- Front frame of a floor stand that stores a 63 kg pipe trimmer and a 29 kg hot plate on site. Roughly half of this rests on the front.
- Datum: ground level, in the stand's middle; x across, z up.
- Two 45 mm tubes that carry the tools run back from (±330, 356), and two foot tubes of 45 mm from (±365, 27).
- Side sheets 4 mm thick meet it at x = ±380, from z = 90 to 250.
- A thermostat box, 185 × 103 mm, hangs on its front by two M6 screws at (-40, 532) and (70, 532). There is no access behind them for nuts once the tools are parked.
- The box's lead, 3 m long and 9 mm thick, must be stowed here.
- The stand is carried by hand and stands on rough ground in the rain.
- 150 a year.

Tubes and side sheets meet this part in one plane, so it is a single laser-cut plate and needs no jointed frame. It is 5 mm S355, which gives the M6 screws five full threads and so needs no nuts behind the box.

A large window takes out about 9 kg. Beside it remain legs about 90 mm wide at the upper tubes, enough to surround each 45 mm tube with weld. The strip above the window is 40 mm high and holds the box's two screws.

The plate's edge runs 15 mm above the ground between two round feet of 27 mm radius, so the stand bears on its corners and not on a stone in the middle.

A 33 mm bar crosses the window and ties the legs together. Four horns grow from it, two up and two down. Their tips reach 29 mm outward and keep the wound lead from slipping off. Each top corner has a 42 mm hole.

The part in CadQuery (millimetres):

```python
"""Stand front. Four horns on the cross bar take the wound cable.

Drawn flat: y is the brief's z, up from the ground, and the front faces +z.
"""

import cadquery as cq

STAND_X = 390
STAND_TOP = 557
STAND_SILL = 15
STAND_T = 5
EYE_X = 360
EYE_Z = 545
FOOT_X = 365
FOOT_R = 27
CROSS_BAR = (231, 264)
BOX_X = 15
BOX_Z = 495
BOX_MOUNTS = [(-55, 37), (55, 37)]


def prism(*corners):
    """A plate through corners (x, y) or (x, y, radius)."""
    body = cq.Workplane("XY").polyline([c[:2] for c in corners]).close().extrude(STAND_T)
    for x, y, r in [c for c in corners if len(c) == 3]:
        body = body.edges("|Z").edges(cq.selectors.NearestToPointSelector((x, y, STAND_T / 2))).fillet(r)
    return body


def stand_plate():
    """The plate with its eyes, feet and window, still without cross bar and horns."""
    eyes = [(-EYE_X, EYE_Z), (EYE_X, EYE_Z)]
    plate = (
        prism((-STAND_X, STAND_SILL), (STAND_X, STAND_SILL), (STAND_X, EYE_Z), (EYE_X, STAND_TOP), (-EYE_X, STAND_TOP), (-STAND_X, EYE_Z))
        .pushPoints(eyes)
        .circle(STAND_X - EYE_X)
        .extrude(STAND_T)
    )
    plate = plate.edges("|Z").filter(lambda e: abs(e.Center().y - STAND_TOP) < 0.1).fillet(15)
    eye_holes = cq.Workplane("XY").pushPoints(eyes).circle(21).extrude(STAND_T)
    feet = cq.Workplane("XY").pushPoints([(-FOOT_X, FOOT_R), (FOOT_X, FOOT_R)]).circle(FOOT_R).extrude(STAND_T)
    window = prism((-288, 83, 20), (288, 83, 20), (308, 517, 20), (-308, 517, 20))
    return plate.cut(eye_holes).union(feet).cut(window)


low, high = CROSS_BAR
part = stand_plate().union(prism((-310, low), (310, low), (310, high), (-310, high)))

horns = [
    prism((127, 250), (150, 250), (150, 319, 4), (179, 319, 5), (179, 331, 5), (127, 331, 10)),
    prism((107, 250), (107, 158, 10), (157, 158, 5), (157, 170, 5), (128, 170, 4), (128, 250)),
]
for horn in horns:
    part = part.union(horn).union(horn.mirror("YZ"))

part = part.edges("|Z").filter(lambda e: round(e.Center().y) in CROSS_BAR).fillet(8)

mounts = (
    cq.Workplane("XY")
    .pushPoints([(BOX_X + x, BOX_Z + y) for x, y in BOX_MOUNTS])
    .circle(6 / 2)  # M6
    .extrude(STAND_T)
)

result = part.cut(mounts)
```
